- Holds 96 liquid samples in a thermal cycler for one run; 2,000,000 needed a year, one per product.
- Heights are from the wells' outside tips. Wells: 8 x 12 at 9.00 mm.
- Block sockets: 17° included, fitting a cone 6.0 mm across at height 11 mm. Mouths 5.6 mm (10 mm deep) to 6.4 mm (13 mm deep). Only wells may touch the block.
- Cap plugs: for a 5.5 mm bore, reaching 3 mm below the top; 25 N each. Adhesive film is the alternative.
- Heated lid: 300 N over all wells, 105 °C, no higher than 17 mm.
- Room in plan: 130 x 85 mm. Mass limit: 13 g.
- 100 µL stays below the plugs; 25 µL follows the block with a 7 s time constant.
- -20 °C to one empty autoclave run at 121 °C; water, ethanol. Contents visible.
- Orientation recognisable in gloves.
- The shop's thinnest wall is 0.25 mm.

Heat has to cross the well wall quickly, so cone and floor are 0.25 mm, the shop's minimum. Clear medical polypropylene takes the autoclave and keeps the plate at 11.6 g; polycarbonate would make it 15.5 g. At this volume it is one injection moulding with a straight pull.

The cone follows the socket and ends in a tangent ball, 3.15 mm across, which hangs 0.34 mm off the shallowest floor. Above 10.5 mm the bore turns nearly straight to suit the plugs, and the wall there grows to 0.45 mm to take their stretch.

Each mouth has a rim 0.5 mm high with a flat land 0.72 mm wide, so film pressure gathers there. The lead-in is only 15° off the axis, to keep that land broad.

A 1 mm deck joins the wells. Its 77 holes save 0.54 g. One corner is cut by 3.5 mm and the others are rounded, which shows the orientation.

The model, in CadQuery:

```python
"""Plate."""

from math import cos, dist, pi, radians, sin, tan
import cadquery as cq

PITCH = 9
COLUMNS, ROWS = 12, 8
HEIGHT = 15.3
DECK_L, DECK_W, DECK_T = 118, 77, 1
CORNER_R = 3
CORNER_CUT = 3.5  # marks H12
HOLE_D = 3.2  # one amid every four wells
DECK_DRAFT = 3  # edge and holes
EDGE_R = 0.2  # lower edge
RIM_D, RIM_H = 7.5, 0.5
RIM_DRAFT = 5
RIM_FOOT, RIM_EDGE = 0.2, 0.1
MOUTH_D = 5.5
LEAD_IN, LEAD_IN_ANGLE = 0.5, 15  # depth, and angle to the axis: steep, so that the land stays broad
COLLAR_D = 6.3
COLLAR_ROOT = 0.4  # chamfer that leads the melt from the deck into the collar
WELL_DRAFT = 1  # collar and bore
CONE_ANGLE = 17
SHOULDER_D = 6
SHOULDER_Z = 11  # the standard cone's length, so that it bears before the tip
WALL = 0.25
DECK_TOP = HEIGHT - RIM_H
DECK_UNDER = DECK_TOP - DECK_T
LEAN = radians(CONE_ANGLE / 2)
CONE_SLOPE = tan(LEAN)
WELL_SLOPE = tan(radians(WELL_DRAFT))
DECK_SLOPE = tan(radians(DECK_DRAFT))
LAND_INNER_R = MOUTH_D / 2 + LEAD_IN * tan(radians(LEAD_IN_ANGLE))
TIP_R = (SHOULDER_D / 2 - SHOULDER_Z * CONE_SLOPE) / (1 / cos(LEAN) - CONE_SLOPE)  # a full ball, tangent to the cone


def cone_r(z):
    """Outside radius of the cone at height z."""
    return SHOULDER_D / 2 + (z - SHOULDER_Z) * CONE_SLOPE


def draw_tip(radius):
    """Starts a half profile with an arc about the tip's centre, from the axis to the cone."""
    middle, flank = ((radius * cos(a), TIP_R - radius * sin(a)) for a in ((pi / 2 + LEAN) / 2, LEAN))
    return cq.Workplane("XZ").moveTo(0, TIP_R - radius).threePointArc(middle, flank)


def cut_corner(before, corner, after, size):
    """The two points that replace a profile's corner with a chamfer."""
    return [
        tuple(c + (e - c) * size / dist(corner, end) for c, e in zip(corner, end))
        for end in (before, after)
    ]


def make_well():
    """The outside of one well: tip, cone, collar and rim."""
    collar_z = SHOULDER_Z + (COLLAR_D - SHOULDER_D) / 2 / CONE_SLOPE
    collar = (COLLAR_D / 2, collar_z)
    root = (COLLAR_D / 2 + (DECK_UNDER - collar_z) * WELL_SLOPE, DECK_UNDER)
    foot = (RIM_D / 2, DECK_TOP)
    deck_r = RIM_D / 2 + 2 * RIM_FOOT
    land = (RIM_D / 2 - RIM_H * tan(radians(RIM_DRAFT)), HEIGHT)
    under, top, centre = (deck_r, DECK_UNDER), (deck_r, DECK_TOP), (0, HEIGHT)
    return (
        draw_tip(TIP_R)
        .polyline(
            [
                collar,
                *cut_corner(collar, root, under, COLLAR_ROOT),
                under,
                top,
                *cut_corner(top, foot, land, RIM_FOOT),
                *cut_corner(foot, land, centre, RIM_EDGE),
                centre,
            ],
            includeCurrent=True,
        )
        .close()
        .revolve(360, (0, 0, 0), (0, 1, 0))
    )


def make_bore():
    """The inside of one well: tip, cone, cap seat and lead-in. The cone holds the 0.1 mL, clear of a cap's plug."""
    wall = WALL / cos(LEAN)
    seat_top = HEIGHT - LEAD_IN
    seat_z = seat_top - (cone_r(seat_top) - wall - MOUTH_D / 2) / (CONE_SLOPE - WELL_SLOPE)
    return (
        draw_tip(TIP_R - WALL)
        .polyline(
            [
                (cone_r(seat_z) - wall, seat_z),
                (MOUTH_D / 2, seat_top),
                (LAND_INNER_R, HEIGHT),
                (0, HEIGHT),
            ],
            includeCurrent=True,
        )
        .close()
        .revolve(360, (0, 0, 0), (0, 1, 0))
    )


def make_deck():
    """The plain deck; its drafted edge is widest above."""
    h12 = ">X and <Y"
    outline = (
        cq.Sketch()
        .rect(DECK_L, DECK_W)
        .vertices(f"not ({h12})")
        .fillet(CORNER_R)
        .reset()
        .vertices(h12)
        .chamfer(CORNER_CUT)
        .reset()
    )
    return (
        cq.Workplane("XY", origin=(0, 0, DECK_TOP))
        .placeSketch(outline)
        .extrude(-DECK_T, taper=DECK_DRAFT)
        .faces("<Z")
        .edges()
        .fillet(EDGE_R)
    )


deck, well, bore = make_deck(), make_well().val(), make_bore().val()
hole = cq.Solid.makeCone(HOLE_D / 2 - DECK_T * DECK_SLOPE, HOLE_D / 2, DECK_T)
holes = (
    cq.Workplane("XY", origin=(0, 0, DECK_UNDER))
    .rarray(PITCH, PITCH, COLUMNS - 1, ROWS - 1)
    .eachpoint(lambda loc: hole.moved(loc), True)
)
grid = cq.Workplane("XY").rarray(PITCH, PITCH, COLUMNS, ROWS)
wells = grid.eachpoint(lambda loc: well.moved(loc), True)
bores = grid.eachpoint(lambda loc: bore.moved(loc), True)

result = deck.cut(holes).union(wells).cut(bores)
```
